In a drone's direct-drive motor this part joins the magnet ring to the shaft and the propeller, and turns at up to 5,200 rpm with 2.4 N m and 73 N of upward pull. Measured up from the top face of the upper bearing, whose inner ring is 8 mm in the bore and 11.6 outside, the windings reach to 0 within a 60 mm circle, the magnet ring (66 mm inside, 70 outside) ends at 5 mm, and the propeller's hub sits at 11 mm on four M3 screws on a 20 mm circle; the 8 mm shaft comes down from above and has a 9.9 mm head. Cooling air has to leave over the windings, rain may fall on it, and we need 1,200 a year.

Magnets, shaft and propeller must share one axis at 5,200 rpm. I turn the part from 6061 so that bore, ring seat and hub face can be cut true to each other.

The bore is 7.97 mm, a press fit on the shaft, whose head takes the propeller's pull. Below, an 11 mm shoulder touches only the bearing's inner ring and lifts the disc 2 mm clear of the windings.

The ring's seat is 65.9 mm, which leaves 0.05 mm all round for adhesive, and a 70 mm flange stops the ring at its height.

Six windows between 35 and 60 mm diameter let the air out. The spokes between them are 5 mm wide and 6 thick. At peak torque each carries 2.4 / 0.03 / 6 = 13 N at its outer end, so the bending is 13 x 12.5 / 25 mm³ = 7 MPa.

A 28 mm boss rises to the propeller's hub. It gives the four M3 screws 9 mm of metal to hold in.

The part in CadQuery (millimetres):

```python
"""Bell. z points up, and the top face of the upper bearing lies at z = 27."""

import cadquery as cq

LEAD_IN = 0.4
MOTOR_D = 70
MOTOR_BEARING, MOTOR_BEARING_Z = (8, 19, 6), (1, 21)  # 698
BELL_RING, BELL_SEAT_D, BELL_Z, BELL_TOP, BELL_BOSS = (6, 32), 66, 29, 35, (28, 38)
BELL_WINDOW = (17.5, 30, 6, 5)  # inner and outer radius, count, spoke
BELL_SHOULDER = 11
HUB_SCREW_R = 10
TOWER_TOP = MOTOR_BEARING_Z[1] + MOTOR_BEARING[2]


def turned(outside, inside):
    """The round piece between two profiles of (diameter, z) points that run the same way."""
    points = [(d / 2, z) for d, z in outside + inside[::-1]]
    return cq.Workplane("XZ").polyline(points).close().revolve(360, (0, 0, 0), (0, 1, 0))


BELL_OUTSIDE = [(BELL_SHOULDER, TOWER_TOP), (BELL_SHOULDER, BELL_Z), (BELL_SEAT_D - 0.1 - 2 * LEAD_IN, BELL_Z), (BELL_SEAT_D - 0.1, BELL_Z + LEAD_IN), (BELL_SEAT_D - 0.1, BELL_RING[1]), (MOTOR_D, BELL_RING[1]),
                (MOTOR_D, BELL_TOP - 2), (MOTOR_D - 4, BELL_TOP), (BELL_BOSS[0], BELL_TOP), (BELL_BOSS[0], BELL_BOSS[1] - LEAD_IN), (BELL_BOSS[0] - 2 * LEAD_IN, BELL_BOSS[1])]
BELL_BORE = MOTOR_BEARING[0] - 0.03  # a press fit

inner, outer, count, spoke = BELL_WINDOW
windows = (
    cq.Workplane("XY", origin=(0, 0, BELL_Z))
    .circle(outer)
    .circle(inner)
    .extrude(BELL_TOP - BELL_Z)
)
spokes = (
    cq.Workplane("XY", origin=(0, 0, BELL_Z))
    .polarArray(outer, 0, 360, count)
    .rect(outer, spoke)
    .extrude(BELL_TOP - BELL_Z)
)
windows = windows.cut(spokes).edges("|Z").fillet(3.5)

bell = turned(BELL_OUTSIDE, [(BELL_BORE, TOWER_TOP), (BELL_BORE, BELL_BOSS[1] - LEAD_IN), (BELL_BORE + 2 * LEAD_IN, BELL_BOSS[1])])
bell = (
    bell.cut(windows)
    .copyWorkplane(cq.Workplane("XY", origin=(0, 0, BELL_BOSS[1])))
    .polarArray(HUB_SCREW_R, 45, 360, 4)
    .hole(3)
)

result = bell
```
